One phase of a servo motor has two parallel coil paths that end on opposite sides of the stator, and this conductor joins them to the phase lead. It lies in a moulded circular track of 74.2 mm mean radius, 4.5 mm wide and 2.2 mm deep; pairs of 1.9 mm wires, side by side along the track, rise through it at -42.8° and 137.2°, and a lead sleeve 9.5 mm long with a 3.4 mm wide flat is soldered on top at 116°. Each path brings 27.5 A continuously and about 73 A for a few seconds, buried in resin at up to 130 °C; 3,000 are needed a year.

The wires are half a turn apart and the sleeve lies between them, so an arc is enough; a full ring would use nearly twice the copper. It runs from -44.8° to 139.2°, 2° past the middle of each wire slot, and ends round.

It is flat, so it is laser cut from 1.9 mm copper sheet with no bending. At 4 mm wide it has 0.25 mm of play on each side of the track and lies 0.3 mm below the rib tops. The section is 7.6 mm², which puts 27.5 A at 3.6 A/mm², and about 9.6 A/mm² during the short peak.

Each slot is 4.1 x 2.1 mm for two wires that measure 3.8 x 1.9 mm together over their enamel. Solder does not take on enamel, so the wires' ends are stripped to 1.8 mm first; solder then fills the gap. It leaves a 0.95 mm web on either side. Little current has to pass there, since the wires take it off at that spot.

The model, in CadQuery:

```python
"""Busbar W. z = 0 is its top, where the sleeve is soldered; +Z points to the track's floor, so the angles run clockwise seen from the top."""

import math

import cadquery as cq

SLOTS = 12
FIRST_SLOT = 180 / SLOTS
BARE_WIRE = 1.8
ENAMEL = 0.05
WIRE = BARE_WIRE + 2 * ENAMEL
BUSBAR_W, BUSBAR_T, BUSBAR_PITCH, TAP_SLOT = 4, 1.9, 6.4, (2 * WIRE + 0.3, WIRE + 0.2)  # both wires of a coil's end pass side by side
STAR_R, BUSBAR_PAST, TAP_ASIDE = 55, 2, 2.2  # neighbouring coils are in series; their outer ends leave this many degrees either side of the slot between them
PHASES = {phase: (STAR_R + track * BUSBAR_PITCH, FIRST_SLOT + TAP_ASIDE + turn) for phase, track, turn in (("U", 1, 0), ("V", 2, -120), ("W", 3, -60))}  # radius, first tap


def polar(r, angle, along=0):
    """The point at a radius and an angle, moved along the tangent there."""
    a = math.radians(angle)
    return r * math.cos(a) - along * math.sin(a), r * math.sin(a) + along * math.cos(a)


phase = "W"

radius, first = PHASES[phase]
start, middle, end = first - BUSBAR_PAST, first + 90, first + 180 + BUSBAR_PAST
inner, outer = radius - BUSBAR_W / 2, radius + BUSBAR_W / 2

result = (
    cq.Workplane("XY")
    .moveTo(*polar(outer, start))
    .threePointArc(polar(outer, middle), polar(outer, end))
    .threePointArc(polar(radius, end, BUSBAR_W / 2), polar(inner, end))
    .threePointArc(polar(inner, middle), polar(inner, start))
    .threePointArc(polar(radius, start, -BUSBAR_W / 2), polar(outer, start))
    .close()
    .polarArray(radius, first, 360, 2)
    .slot2D(*TAP_SLOT, 90)
    .extrude(BUSBAR_T)
)
```
